Backbone of a robot thumb. Datum: knuckle axis, along x; points are (y, z), y to the back, z to the tip.

- Knuckle: two bushes 4.5 × 3 mm, between cheeks 8.2 mm apart, whose heels rest on a stop at y = 3 to 6, z ≈ −2.7.
- Bar pivot (5.4, 4.8): bush 3.5 × 3 mm, between rails 3.2 mm apart.
- Return spring: 3.1 mm loop on a 2 mm pin of the bar, which swings from (2.1, 10), thumb straight, to (−0.7, 5.5) at the full bend of 45°.
- Servo: 12 × 37 mm case below z = −24, axis y = −7.5; M8 nose, 5.3 mm long, flat to the back, 2 mm nut; 150 N.
- Its rod slides on a rail at y = −4.47 to −2.47, 3 mm wide; a hook, 1.6 mm thick, runs behind it from −x to x = 0.2.
- Swing axis through (−21.7, −63.2), top leaning 31° to the front: 4 mm shaft, 12.1 mm between thrust faces, 4 mm gear with a flat 4.5 mm from the axis.
- Cover screws, M2, along x: (4.3, −19.5), (3.8, −62).
- Fingertip: 17 N at z = 55.6.
- 50 a year.

The swing axis lies in front of the servo's tail and the knuckle above its nose, so the post runs behind the case and reaches under it. It is milled from 7075, 8 mm wide, with a stem 6.5 mm deep.

The arm under the tail is the weak place. Between its two hollows it is 3.7 mm thick. 17 N at the fingertip, about 118 mm away, gives 2.0 N m and 108 MPa, far below the alloy's yield of about 500 MPa.

A 3 mm thick lug, 12 mm wide, carries the servo. It is open to −x, because servo and rod must go in together from that side for the hook to pass behind the rail. The flat in the lug keeps the servo from turning. A slot 2 mm deep behind the rail gives the hook its room.

At the foot, a yoke 12 mm high leaves 0.1 mm of end play. Its 4.1 mm slot has a flat floor that carries the gear's torque, and the shaft is pressed into both cheeks.

The part in CadQuery (millimetres):

```python
"""Thumb post. Carries the knuckle, the rail and the bend servo, and reaches under the servo's tail to the yoke on the swing shaft."""

import math
import cadquery as cq

SIDE_PLAY = 0.1  # each side, in forks
BUSH_D = 4.5
EYE_BUSH_D = 3.5
BUSH_L = 3
LEAD_IN = 0.3
EYE_LEAD = 0.2
M2_CLEAR = 2.4
BARREL_R = 3.1
BUSHED_EYE_R = 2.6
THUMB_BASE_EYE = (5.4, 4.8)
THUMB_STOP = 95
STOP_FROM = 2.8
BLADE_T = BUSH_L
HUB_W = 8
BONE_W = 12
ROD_Y = -7.5
SHOE_Y = 3
RAIL_TOP = -2.8
RAIL_PLAY = 0.03
RAIL_T = 2
HOOK_TO = 0.2
HOOK_ROOM = 2
HOOK_ROOM_TOP = -6.8
RAIL_Y = ROD_Y + SHOE_Y + RAIL_PLAY
HOOK_ROOM_Y = RAIL_Y + RAIL_T + HOOK_ROOM / 2
CASE_D = 12
NOSE_HOLE = 8.2
NOSE_KEY = 3.55
LUG_T = 3
THUMB_LUG = -24
BASE_SHELF = 1.5
POST_FRONT, POST_BACK, POST_CHAMFER = 1, 7.5, 0.8
ARM_TOP, ARM_BOTTOM, LUG_END, POST_RAIL_FOOT, POST_STOP = -61.6, -67, -13, -16.4, (2, 6)  # POST_STOP: thickness and reach
SPRING_SCOOP = (-0.1, 6.2)  # the post's head is hollowed for the spring's loop
HOUSING_SCREWS = ((4.3, -19.5), (3.8, -62))
THUMB_KNUCKLE = (51.1, 74)
THUMB_LEAN = 31
GEAR_W = 4
GEAR_FLAT = 4.5
GEAR_Z = 31
SHAFT_SEAT = 3.99
YOKE_H = 12

POST = cq.Location((0, *THUMB_KNUCKLE), (1, 0, 0), -THUMB_LEAN)
YOKE = POST.inverse * cq.Location((0, 0, GEAR_Z))  # the middle of the swing axis, as the post sees it


def turned(point, angle):
    """A (y, z) point turned toward the palm."""
    c, s = math.cos(math.radians(angle)), math.sin(math.radians(angle))
    return point[0] * c - point[1] * s, point[0] * s + point[1] * c


def belt(*circles):
    """The side view inside a line that runs anticlockwise round circles (u, v, r); r < 0 is a hollow, r = 0 a corner."""
    spans = []
    for (u0, v0, r0), (u1, v1, r1) in zip(circles, circles[1:] + circles[:1]):
        a = math.atan2(v1 - v0, u1 - u0) + math.asin((r0 - r1) / math.hypot(u1 - u0, v1 - v0))
        out = cq.Vector(math.sin(a), -math.cos(a))
        spans.append((cq.Vector(u0, v0) + out * r0, cq.Vector(u1, v1) + out * r1))
    line = cq.Workplane("YZ").moveTo(spans[0][0].x, spans[0][0].y)
    for (_, end), (onward, _) in zip(spans, spans[1:] + spans[:1]):
        line = line.lineTo(end.x, end.y)
        if (onward - end).Length > 1e-6:
            line = line.tangentArcPoint(onward, relative=False)
    return line.close()


def across(profile, width, x=0):
    """Extrudes a side view (y, z) along x, evenly about x."""
    return profile.extrude(width).translate((x - width / 2, 0, 0))


def bore(place, d, length, lead=LEAD_IN):
    """The cutter for a through hole along z of a place, evenly about it, with a lead-in at both ends."""
    r, h = d / 2, length / 2
    cutter = (
        cq.Workplane("XZ")
        .polyline([(0, -h), (r + lead, -h), (r, lead - h), (r, h - lead), (r + lead, h), (0, h)])
        .close()
        .revolve(360, (0, 0, 0), (0, 1, 0))
    )
    return cq.Workplane(obj=cutter.val().moved(place))


def cross_bore(point, d, width, lead=LEAD_IN):
    return bore(cq.Location((0, *point), (0, 1, 0), 90), d, width, lead)


def stop_face(along, behind=0):
    """A point on the face that the bone's heel meets, or in the metal behind it."""
    return turned((-BARREL_R - behind, -along), THUMB_STOP)


def rail(foot):
    """The corners of the rail's side view."""
    return (RAIL_Y + 1, RAIL_TOP, 1), (RAIL_Y + LEAD_IN, foot + LEAD_IN, LEAD_IN)


def from_yoke(y, z):
    return (YOKE * cq.Location((0, y, z))).toTuple()[0][1:]


top, r, nut, half, (thick, reach) = THUMB_LUG + LUG_T, 2.5, 2.2, YOKE_H / 2, POST_STOP

post = across(
    belt(
        (POST_BACK - 3, ARM_BOTTOM + 3, 3),
        (POST_BACK + 5, BASE_SHELF, -5),
        (*THUMB_BASE_EYE, BUSHED_EYE_R),
        (*SPRING_SCOOP, -3),
        (0, 0, BARREL_R),
        *rail(POST_RAIL_FOOT),
        (POST_FRONT - nut, POST_RAIL_FOOT - nut, -nut),
        (POST_FRONT - nut, top + nut, -nut),
        (LUG_END, top, 0),
        (LUG_END, THUMB_LUG, 0),
        (POST_FRONT - r, THUMB_LUG - r, -r),
        (POST_FRONT - r, ARM_TOP + r, -r),
        (ROD_Y - CASE_D / 2 + 1.2, ARM_TOP + r, -r),
        (*from_yoke(7, half - 2), 2),
        (*from_yoke(0, half), 0),
        (*from_yoke(0, -half), 0),
        (*from_yoke(5, -half - 3), -3),
    ),
    HUB_W,
)
lug = cq.Workplane("XY", origin=(0, LUG_END, THUMB_LUG)).box(
    BONE_W, POST_FRONT - r - LUG_END, LUG_T, centered=(True, False, False)
)
stop = across(
    cq.Workplane("YZ")
    .polyline([stop_face(STOP_FROM), stop_face(STOP_FROM, thick), stop_face(reach, thick), stop_face(reach)])
    .close(),
    BONE_W,
).edges("|X").fillet(0.6)
post = post.union(lug).union(stop)

flanks = across(
    belt(
        (-8, POST_RAIL_FOOT - nut, 0),
        (POST_FRONT, POST_RAIL_FOOT - nut, 0),
        (POST_FRONT - 4, -8, 4),
        (0, 0, -BARREL_R),
        (-BARREL_R, 3, 0),
        (-8, 3, 0),
    ),
    BONE_W,
    (BLADE_T + BONE_W) / 2,
)
post = post.cut(flanks).cut(flanks.mirror("YZ"))
hook_room = across(
    belt(*[(HOOK_ROOM_Y, z, HOOK_ROOM / 2) for z in (POST_RAIL_FOOT - 1, HOOK_ROOM_TOP)]),
    BONE_W,
    HOOK_TO + SIDE_PLAY - BONE_W / 2,
)
post = post.cut(hook_room)

# The post's head: a hub for the bushes, and behind it a blade with the bushed eye for the coupling bar.
relief = across(
    belt((4.5, BASE_SHELF + 2.5, 2.5), (12, BASE_SHELF, 0), (12, 10, 0), (-4, 10, 0), (-4, 0, 0), (0, 0, -BARREL_R)),
    BONE_W,
    (BLADE_T + BONE_W) / 2,
)
post = (
    post.cut(relief)
    .cut(relief.mirror("YZ"))
    .cut(cross_bore((0, 0), BUSH_D, HUB_W))
    .cut(cross_bore(THUMB_BASE_EYE, EYE_BUSH_D, BLADE_T, EYE_LEAD))
)

chamfers = (
    cq.Workplane("XY", origin=(0, 0, -75))
    .pushPoints([(side * HUB_W / 2, POST_BACK) for side in (-1, 1)])
    .polygon(4, 2 * POST_CHAMFER)
    .extrude(150)
)
post = post.cut(chamfers)

# the servo's nose goes in from the side, with its flat to the back
nose = cq.Workplane("XY", origin=(NOSE_HOLE / 2 - 20, ROD_Y - NOSE_HOLE / 2, THUMB_LUG)).box(
    20, NOSE_HOLE / 2 + NOSE_KEY, LUG_T, centered=False
)
post = post.cut(nose)

yoke = cq.Workplane(cq.Plane(YOKE))
gear_room = yoke.center(0, GEAR_FLAT - 20).box(20, 20, GEAR_W + SIDE_PLAY, centered=(True, False, True))
post = (
    post.union(cq.Workplane(cq.Plane(YOKE)).cylinder(YOKE_H, HUB_W / 2))
    .cut(gear_room)
    .cut(bore(YOKE, SHAFT_SEAT, YOKE_H))
)

screws = (
    cq.Workplane("YZ", origin=(-HUB_W / 2, 0, 0))
    .pushPoints(HOUSING_SCREWS)
    .circle(M2_CLEAR / 2)
    .extrude(HUB_W)
)
post = post.cut(screws)

result = post
```
